Two upright walls close the back of a small robot's body, left and right of its rear wheel. They carry the panel parts, and hold down a removable arm. Distances y run outward from the robot's middle plane, heights z from the ground.

- Stand in a floor-plate notch from y = 77.7 to 200 mm, from z = 31 up to the deck at 97. A removable hatch begins at y = 200.
- At y = 170, z = 60: an M16 barrel, the main switch on the right and the stop button on the left.
- At y = 128, z = 64: a fuse holder with an M16 barrel.
- At y = 100, z = 76: an antenna with an M6 stud.
- A hook's toe, 34 mm wide and 6 high, slides in from behind, centred at y = 158, z = 85. It pulls up with 250 N at most.
- Outdoor use; 50 walls a year.

Switch and stop button have the same barrel and mirrored places, so one flat piece serves both sides, turned over. It is laser-cut from 3.04 mm 5052, which welds to the floor plate, and has no bends.

The barrels get 16.2 mm holes and the antenna 6.6 mm. The toe's slot is 37 x 7 mm, which leaves 1.5 mm at each end and 0.5 mm above and below, so the arm finds its way in by hand.

By itself the slot would let rain into the body, right above the terminals of the switch and the stop button; with the arm off, all 37 x 7 mm stand open. So each wall takes a closed aluminium cap behind the slot. It is a piece of its own, since the flat wall is turned over for the other side, and is asked of the body's designer: 48 x 17 x 8 mm, with a pocket of 40 x 9 mm, 6 mm deep. Its 4 mm rim is bedded on the wall's inner face in sealant, centred on the slot, once the body is welded and painted. The toe reaches 3 mm past that face, which leaves 3 mm to the pocket's floor. The pocket goes only 1 mm lower than the slot, so at most 40 x 6 x 1 mm of rain, 0.24 ml, stands in it, shut off from the body; the rest runs back out. The wall keeps its inner face free for the rim: the M16 nuts, 19 mm across flats, stay over 2 mm away.

The strip above the slot takes the hook's pull. It is 8.5 mm high and spans 37 mm. Taken as simply supported, 250 x 37 / 8 = 1,160 N mm on a section modulus of 36 mm³ gives 32 MPa, which is low for this alloy.

The wall ends at y = 199.5, so the hatch comes out past it with 0.5 mm to spare.

CAD program (CadQuery, mm):

```python
"""Rear wall, lying flat: x is the robot's y, y its height z, and z the sheet's thickness."""

import cadquery as cq

CLEAR = {2: 2.4, 2.5: 2.9, 3: 3.4, 4: 4.5, 5: 5.5, 6: 6.6}
DECK_Z = 100
BELLY_Z = 31
SHEET = 3.04
SKIRT_T = 2.28
UNDER_Z = DECK_Z - SHEET
SKIRT_R = 80
CORNER_Y = 200
SWITCH_AT, ANTENNA_AT, FUSE_AT = (170, 60), (100, 76), (128, 64)  # y, z on the rear walls; the stop button has the left corner to itself
HOOK_Y = 158
HOOK_W = 34
HOOK_H = 18
HOOK_TOE = 6
PANEL_HOLE = 16.2


def make_rear_wall():
    wall = (
        cq.Workplane("XY")
        .moveTo(SKIRT_R - SKIRT_T, BELLY_Z)
        .rect(CORNER_Y - 0.5 - SKIRT_R + SKIRT_T, UNDER_Z - BELLY_Z, centered=False)
        .pushPoints([SWITCH_AT, FUSE_AT])
        .circle(PANEL_HOLE / 2)
        .pushPoints([ANTENNA_AT])
        .circle(CLEAR[6] / 2)
        .extrude(SHEET)
    )
    # the toe's slot; a cap of 48 x 17, a piece of its own, is sealed over it inside
    slot = (
        cq.Workplane("XY")
        .box(HOOK_W + 3, HOOK_TOE + 1, SHEET, centered=(True, True, False))
        .edges("|Z")
        .fillet(1)
        .translate((HOOK_Y, DECK_Z - HOOK_H + HOOK_TOE / 2, 0))
    )
    return wall.cut(slot)


result = make_rear_wall()
```
